- Holds a servo motor inside a robot's elbow and lets a fitter set the tension of its belt.
- Datum: motor axis; u to the right, v up, seen from the belt's side.
- Motor: 60 mm square, 50 mm pilot, four M5 screws on a 70 mm circle at 45°. They come from the motor's side.
- Driven pulley: axis at u = −75.4, v = 75.4.
- Two cast posts with M6 threads, at (−5.7, 62.2) and (−62.2, 5.7).
- A jack screw lies on the u axis and pushes toward +u; its block's face is at u = −83.
- The motor must slide along u only, 5 mm to slacken and 2 mm to tighten.
- At lower right, the housing's wall has a 36 mm radius about (19.6, −5.6).
- Belt pull 136 N at peak, besides its tension.
- Quantity: 300 a year.

Both posts lie on one side of the motor, so the plate holds it as a bracket and has to resist bending. Flat S235, 6.35 mm thick, does that and is deep enough for the M5 motor threads, eight turns, so no nuts are needed behind the plate.

Laser cutting makes the outline, a 50.4 mm pilot hole and two slots. The slots are 7 mm wide with 7 mm of travel, set 1.5 mm off the posts, which gives the 5 mm and 2 mm asked for. The belt runs at 45° to the slide, so the shaft distance changes by 3.5 and 1.4 mm.

The outline wraps motor and slots and ends in a straight edge at u = −75, where the jack screw bears. That leaves 8 mm to its block, and still 3 mm when the belt is slack.

The M5 holes are drilled and tapped after cutting. Zinc plating protects the plate.

CAD program (CadQuery, mm):

```python
"""J4 motor plate."""

import math
import cadquery as cq

PLATE = 6.35
COARSE = {4: 5, 5: 6, 6: 7}  # clearance holes that the laser cuts

SERVO_PILOT = 50
SERVO_CIRCLE = 70
SERVO_SCREW = 5


def sin(degrees):
    return math.sin(math.radians(degrees))


def cos(degrees):
    return math.cos(math.radians(degrees))


def tangents(discs):
    """For each disc: its centre and radius, and the directions of the points where a band round all of them meets and leaves it."""
    ways = [
        math.degrees(math.atan2(b[1] - a[1], b[0] - a[0]) - math.acos((a[2] - b[2]) / math.dist(a[:2], b[:2])))
        for a, b in zip(discs, discs[1:] + discs[:1])
    ]
    return [(u, v, r, a, a + (b - a) % 360) for (u, v, r), a, b in zip(discs, ways[-1:] + ways, ways)]


def band(discs):
    """The outline of arcs and straights that runs round the discs."""
    arcs = [[(u + r * cos(t), v + r * sin(t)) for t in (a, (a + b) / 2, b)] for u, v, r, a, b in tangents(discs)]
    outline = cq.Workplane("XY").moveTo(*arcs[0][0]).threePointArc(*arcs[0][1:])
    for start, middle, end in arcs[1:]:
        outline = outline.lineTo(*start).threePointArc(middle, end)
    return outline.close()


J4_SLANT = -45
J4_POST = 48
J4_POST_SPREAD = 40
J4_POSTS = [
    (-J4_POST * cos(J4_SLANT) - side * J4_POST_SPREAD * sin(J4_SLANT), -J4_POST * sin(J4_SLANT) + side * J4_POST_SPREAD * cos(J4_SLANT))
    for side in (1, -1)
]
J4_PLATE_EDGE = -75

J4_SLACK, J4_TAKE_UP = 5, 2  # how far the motor slides each way
J4_PLATE_SLOTS = [(u + (J4_SLACK - J4_TAKE_UP) / 2, v) for u, v in J4_POSTS]
J4_PLATE = [(27, -27, 4), (27, 27, 4), (*J4_PLATE_SLOTS[0], 12), (J4_PLATE_EDGE + 4, 12, 4), (J4_PLATE_EDGE + 4, -5, 4), (-27, -27, 4)]
MOTOR_HOLE = SERVO_PILOT + 0.4

result = (
    band(J4_PLATE)
    .extrude(PLATE)
    .faces(">Z")
    .workplane(origin=(0, 0, PLATE))
    .hole(MOTOR_HOLE)
    # motor slots
    .pushPoints(J4_PLATE_SLOTS)
    .slot2D(J4_SLACK + J4_TAKE_UP + COARSE[6], COARSE[6])
    .cutThruAll()
    # motor screws
    .polarArray(SERVO_CIRCLE / 2, 45, 360, 4)
    .hole(SERVO_SCREW)
)
```
